- Forms the bottom bar of the rear door frame on a vehicle's cargo box.
- Datum: lower rear edge of the box; heights go up from it, depths forward.
- Its ends meet two aluminium door posts, 854 mm apart, and must hold them square.
- The plywood floor's underside is 2.5 mm high. The floor's rear edge is 35.5 mm deep and needs support.
- The door closes above, with its lower edge 43 mm high. It must swing free.
- A 4 mm strip for the door seal stands on the bar, from 24.5 to 28.5 mm deep.
- Load: a person stepping on the middle, 1,000 N, even if the rubber below gives no support.
- Rain and salt. 200 a year.

The bar must hold up the floor, carry the seal strip and resist a foot, so one section does all three. It is a closed box, 40 mm high and 35 mm deep, whose bottom wall runs on to 55 mm. The floor rests on the last 19.5 mm of that flange, which is 2.5 mm thick to match the floor's height.

The height leaves 3 mm under the door. If only the ends support it, 1,000 N gives 213 N m and about 50 MPa. The closed box also resists twisting when someone steps on its rear edge.

Extruded 6063-T6 makes box and flange in one piece. Folded sheet would need a long weld to close it. Each bar is just a square saw cut at 854 mm, with no holes. It is welded to the posts and powder coated.

Hands meet the bar's two upper edges when the door is open, and a plain section would leave both sharp. The die rounds them to 0.5 mm, like the posts' edges.

The part in FreeCAD (millimetres):

```python
"""Threshold. The bar runs along z; from its lower rear edge, x is the height and y the depth forward."""

import FreeCAD as App
import Part
from FreeCAD import Vector

HALF_W = 485
PROFILE_T, TOP_RAIL, REAR_LEG, REAR_BOX = 2.5, 58, 55, 35
THRESHOLD_H = 40
OPENING_X = HALF_W - TOP_RAIL
PROFILE_EDGE = 0.5  # the die rounds the edges that a hand meets round the door


def box_profile():
    """The section of an edge profile, with its outer corner at the origin and its legs along +x and +y."""
    t = PROFILE_T
    points = [(0, 0), (THRESHOLD_H, 0), (THRESHOLD_H, REAR_BOX), (t, REAR_BOX), (t, REAR_LEG), (0, REAR_LEG), (0, 0)]
    section = Part.Face(Part.makePolygon([Vector(x, y, 0) for x, y in points]))
    room = Part.makePlane(THRESHOLD_H - 2 * t, REAR_BOX - 2 * t, Vector(t, t, 0))  # a closed box
    return section.cut(room).Faces[0]


length = 2 * OPENING_X
bar = box_profile().extrude(Vector(0, 0, length))

# its two upper edges
upper = [e for e in bar.Edges
         if abs(e.CenterOfMass.x - THRESHOLD_H) < 0.01 and abs(e.CenterOfMass.z - length / 2) < 0.01]
result = bar.makeFillet(PROFILE_EDGE, upper)
Part.show(result)
```
